The floor of a wheeled robot's base joins casters, walls, battery and skirts. Datum: floor below the base's middle; x forward, y to both sides, z up, in mm.

- Underside at z 58.
- Skirts 1.5 thick, outer corners at (203, 96), (180, 150), (146, 182), (−76, 182), (−203, 118). Their M3 screws enter squarely at z 75: (201.5, 50), (−101, 168), (−176, 130), (−201.5, 89).
- Tyres 178 × 25 at (60, 140), axle at z 89. Removed sideways; 5 clearance.
- M8 stems: casters (−180, 88), 150 N upward each, up to 12 off the stem; rollers (186, 100).
- Wall feet from x −138 to 98; M4 threads at x −126, −107, 28, 89, y 100.
- Battery cage: M4 screws from below at (9, 22), (−154, 82.75).
- Board standoffs, 4.2 shank: x 90 and 166, y 10 and 66.
- Batteries slide out rearward within y 68, from z 63 up.
- Dry rooms; 20 a year.

Everything in the base hangs on this piece, so I want one flat sheet with its own upright flanges. It is 5052-H32 aluminium, laser-cut, folded and powder-coated.

The casters set the thickness. Each pushes up with 150 N, as much as 54 mm behind the walls' heel. On a strip 80 mm wide, 3 mm sheet bears 150 × 54/120 = 68 MPa. At 1.5 mm that would be 270 MPa, and the plate would yield.

Eight short flanges, 23 mm high, stand just inside the skirts and hold press nuts for their screws. The two rear ones begin 77 mm from the middle, so the batteries slide out between them.

The wheel bays are open at the side, so a wheel comes off sideways. Their inner edge at y 122.5 leaves the tyre 5 mm. Press nuts also take the walls' M4 screws, while the cage's screws pass through plain holes.

The model, in CadQuery:

```python
"""Floor plate."""

from math import cos, radians

import cadquery as cq

SKIN = 1.5
FRAME = 2
PLATE = 3
BEND_RADIUS = {SKIN: 1.5, FRAME: 2, PLATE: 4}
PLATE_LIP = 23
EDGE, CORNER = 6, 2  # a screw from its flange's edge; corner radius
CLEAR = {2: 2.4, 2.5: 2.9, 3: 3.4, 4: 4.5, 5: 5.5, 6: 6.5, 8: 8.5, 12: 12.3, 16: 16.3, 20: 20.5}
CLINCH = {2.5: (4.2, 6.3, 1.5), 3: (4.2, 6.3, 1.5), 4: (5.4, 7.9, 2)}  # press nuts: shank, body, height
SKIRT = [(203, 96), (180, 150), (146, 182), (-76, 182), (-203, 118)]  # corners of its left half
FLOOR = 58  # underside of the floor plate
WHEEL_X = 60
WHEEL_Y = 140
WHEEL_BAY = (WHEEL_X - 91, WHEEL_Y - 17.5)  # its rear and inner edge; it is open to the side, so that a wheel comes off
BULKHEAD_Y = 85
BULKHEAD_HEEL = -138
CASTER_AT = (-180, 88)
CASTER_STEM = (8, 10)
ROLLER_AT = (186, 100)
BATTERY = (166, 67, 92)
BATTERY_X = -89
LINER = (136, 64, 2)
PACK_PLAY = 0.5
CAGE_FOOT = (70, 24)
SMALL_BOARD = (84, 64)
BOARD_INSET = 4
SMALL_BOARD_AT = (128, 38)
UP = cq.Vector(0, 0, 1)


def inset(a, b, c):
    """The skirt's corner b, between a and c, on the inside of the skin."""
    a, b, c = cq.Vector(*a), cq.Vector(*b), cq.Vector(*c)
    m, n = (b - a).normalized().cross(UP), (c - b).normalized().cross(UP)
    return b - (m + n) * (SKIN / (1 + m.dot(n)))


def opposite(p):
    """The same point on the robot's other side."""
    return cq.Vector(p.x, -p.y, p.z)


def add_lip(plate, a, b, start, end):
    """A flange bent up from the edge a-b, with a press nut's hole and a relief at each end; it leaves start and end of that edge free."""
    along = (b - a).normalized()
    into = UP.cross(along)
    origin = a + along * start + UP * FLOOR
    length = (b - a).Length - start - end
    radius = BEND_RADIUS[PLATE]
    back = radius + PLATE
    outer, inner = (back - r * cos(radians(45)) for r in (back, radius))

    relief = (
        cq.Workplane(cq.Plane(origin, along, UP))
        .moveTo(length / 2, 0)
        .rect(length, 2 * back)
        .extrude(PLATE)
        .pushPoints([(-PLATE / 2, back / 2), (length + PLATE / 2, back / 2)])
        .slot2D(back + 2 * PLATE, PLATE, 90)
        .extrude(PLATE)
    )
    flange = (
        cq.Workplane(cq.Plane(origin, into, along))
        .moveTo(back, 0)
        .threePointArc((outer, outer), (0, back))
        .lineTo(0, PLATE_LIP)
        .lineTo(PLATE, PLATE_LIP)
        .lineTo(PLATE, back)
        .threePointArc((inner, inner), (back, PLATE))
        .close()
        .extrude(length)
        .faces(">Z")
        .edges()
        .filter(lambda e: e.Length() < PLATE + 0.1)
        .fillet(CORNER)
    )
    spot = origin + along * (length / 2) + UP * (PLATE_LIP - EDGE)
    nut_hole = cq.Workplane(cq.Plane(spot, along, into)).circle(CLINCH[3][0] / 2).extrude(PLATE)
    return plate.cut(relief).union(flange.cut(nut_hole))


def holes(places, d):
    return cq.Workplane("XY", origin=(0, 0, FLOOR)).pushPoints(places).circle(d / 2).extrude(PLATE)


PACK_Y = (BATTERY[1] + PACK_PLAY) / 2
PACK_REAR = BATTERY_X - BATTERY[0] / 2
CAGE_HALF, CAGE_FRONT = (at + LINER[2] + FRAME for at in (PACK_Y + BATTERY[1] / 2 + PACK_PLAY, PACK_REAR + BATTERY[0]))
CAGE_HEEL = BULKHEAD_HEEL - 4 - CAGE_FOOT[1] / 2
STEM_THREAD = (8, 8)

# the left half, inside the skirt
ring = [(SKIRT[0][0], 0), *SKIRT, (SKIRT[-1][0], 0)]
corners = [inset(a, b, c) for a, b, c in zip(ring, SKIRT, ring[2:])]
front, rear = corners[0], corners[-1]
floor = (
    cq.Workplane("XY", origin=(0, 0, FLOOR))
    .polyline([(front.x, 0), *[(p.x, p.y) for p in corners], (rear.x, 0)])
    .close()
    .extrude(PLATE)
)

floor = add_lip(floor, opposite(front), front, 128, 28)
for ends in ((14, 98), (98, 14)):
    floor = add_lip(floor, corners[3], rear, *ends)
floor = add_lip(floor, rear, opposite(rear), 16, 194)  # the packs slide out between it and its twin

wheel_bay = (
    cq.Workplane("XY", origin=(WHEEL_X, WHEEL_BAY[1] + 35, FLOOR))
    .box(2 * (WHEEL_X - WHEEL_BAY[0]), 70, PLATE, centered=(True, True, False))
    .edges("|Z")
    .fillet(6)
)
board_x, board_y = (size / 2 - BOARD_INSET for size in SMALL_BOARD)
board_holes = [(SMALL_BOARD_AT[0] + i * board_x, SMALL_BOARD_AT[1] + j * board_y) for i in (-1, 1) for j in (-1, 1)]

floor = (
    floor.cut(wheel_bay)
    .cut(holes([(CAGE_FRONT + 11, 22), (CAGE_HEEL, CAGE_HALF + 11)], CLEAR[4]))
    .cut(holes([(x, BULKHEAD_Y + 15) for x in (-126, -107, WHEEL_X - 32, WHEEL_X + 29)], CLINCH[4][0]))
    .cut(holes([CASTER_AT], CLEAR[CASTER_STEM[0]]))
    .cut(holes([ROLLER_AT], CLEAR[STEM_THREAD[0]]))
    .cut(holes(board_holes, CLINCH[3][0]))
)

result = floor.mirror("XZ", union=True)
```
